When power fails, a sprung bolt must stop the motor shaft of a robot joint by catching a ring on it. The ring has to slip on the shaft before the 100:1 gear is overloaded.

- Shaft: Ø15.96, turning at up to 3000 rpm.
- The ring is squeezed by 25 N between two friction washers, Ø16.3 inside and Ø22.6 outside, friction 0.3 to 0.4. The stack leaves 1.2 mm for it; 0.1 mm more or less changes the force by 3%.
- Bolt: 3 mm wide. Its nose stands 19.5 mm from the shaft's axis when drawn back and 16.5 mm when out.
- The joint may turn no more than 0.7° before the bolt catches.
- Slip torque: 0.17 N m nominal, 0.24 at most.
- Dry, inside a closed joint.
- 900 a year.

Hard, flat and thin is what this ring has to be: the washers rub on its faces and the bolt strikes its edges. Stainless spring strip, 1.21 mm thick, arrives hard and flat. A laser cuts the outline without a stamping tool, and tumbling takes off the burr.

Six teeth are 60° apart, which is 0.6° at the joint. They reach a radius of 18.5 mm, 1 mm short of the drawn-back bolt. The root is at 15.5 mm, so the bolt's nose overlaps a tooth by 2 mm and stays 1 mm off the root.

The 0.6° keeps within 0.7° when the joint starts from rest, but not at full speed. At 3000 rpm the joint turns 0.18° in a millisecond, so the 0.1° to spare is gone in 0.6 ms. To cross its 1 mm gap by then, the bolt would need a spring of over 600 times its own weight. If it takes 5 ms, the joint turns 0.9° before the bolt even reaches the teeth, and 0.7° is kept only below 330 rpm at the shaft. At full speed the bolt may not catch at all: from a tooth's tip it has 2.1 ms until the next tooth comes, and falls 1 mm x (2.1 / 5)² = 0.2 mm, less than the 0.6 mm rounding of that tooth's corner.

So the supply needs a reserve that lets the motor brake the shaft below 330 rpm before the solenoid lets the bolt go. The 0.7° then holds from that moment. What the joint turns while the motor brakes comes on top, so from full speed the need as written stays missed, and a broken lead would still drop the bolt at full speed. Before the ring is made, the bolt's drop must be timed and the buyer asked whether the 0.7° may count from the bolt's release.

Each tooth is 4 mm wide. At the highest slip the bolt pushes with 0.24 N m / 17.5 mm = 14 N, which hardly loads it. The first blow is far harder, because the washers do nothing to soften the ring's own inertia: at 3000 rpm it carries 0.5 x 1.0 kg mm² x (314/s)² = 0.05 J. If tooth, bolt and solenoid together give by 0.1 mm, the force peaks at 2 x 0.05 J / 0.1 mm = 1000 N and bends the tooth's root with 1000 N x 2 mm / 3.2 mm³ = 620 MPa. Full-hard 301 strip yields at about 965 MPa, so the tooth then holds; with less than about 0.06 mm of give it would bend. Stops from full speed must be tried on a sample first. Corners are rounded by 0.6 mm.

The Ø16.3 hole turns freely on the shaft, so torque passes only through the washers: 25 N x 0.35 x 2 x 9.7 mm = 0.17 N m.

The part in CadQuery (millimetres):

```python
"""Small brake ring. The shaft's axis is z and the ring's lower face lies at z = 0; the tables below give levels in the joint's own frame."""

import cadquery as cq

BRAKE_TEETH = 6


class Small:
    """Axes 4 to 6, in the same frame. Above the port's axis the housing is D-shaped."""

    # All that follows lies inside
    # Motor, shaft and its bearings
    neck = 8
    # Brake, encoders and board
    brake_t, brake_root, brake_tip = 1.21, 15.5, 18.5
    bolt = (3, 5)


s = Small

ring = (
    cq.Workplane("XY")
    .circle(s.brake_root)
    .extrude(s.brake_t)
    .polarArray((s.neck + s.brake_tip) / 2, 0, 360, BRAKE_TEETH)
    .rect(s.brake_tip - s.neck, s.bolt[0] + 1)
    .extrude(s.brake_t)
    .edges("|Z")
    .fillet(0.6)
)
bore = cq.Workplane("XY").circle(s.neck + 0.15).extrude(s.brake_t)

result = ring.cut(bore)
```
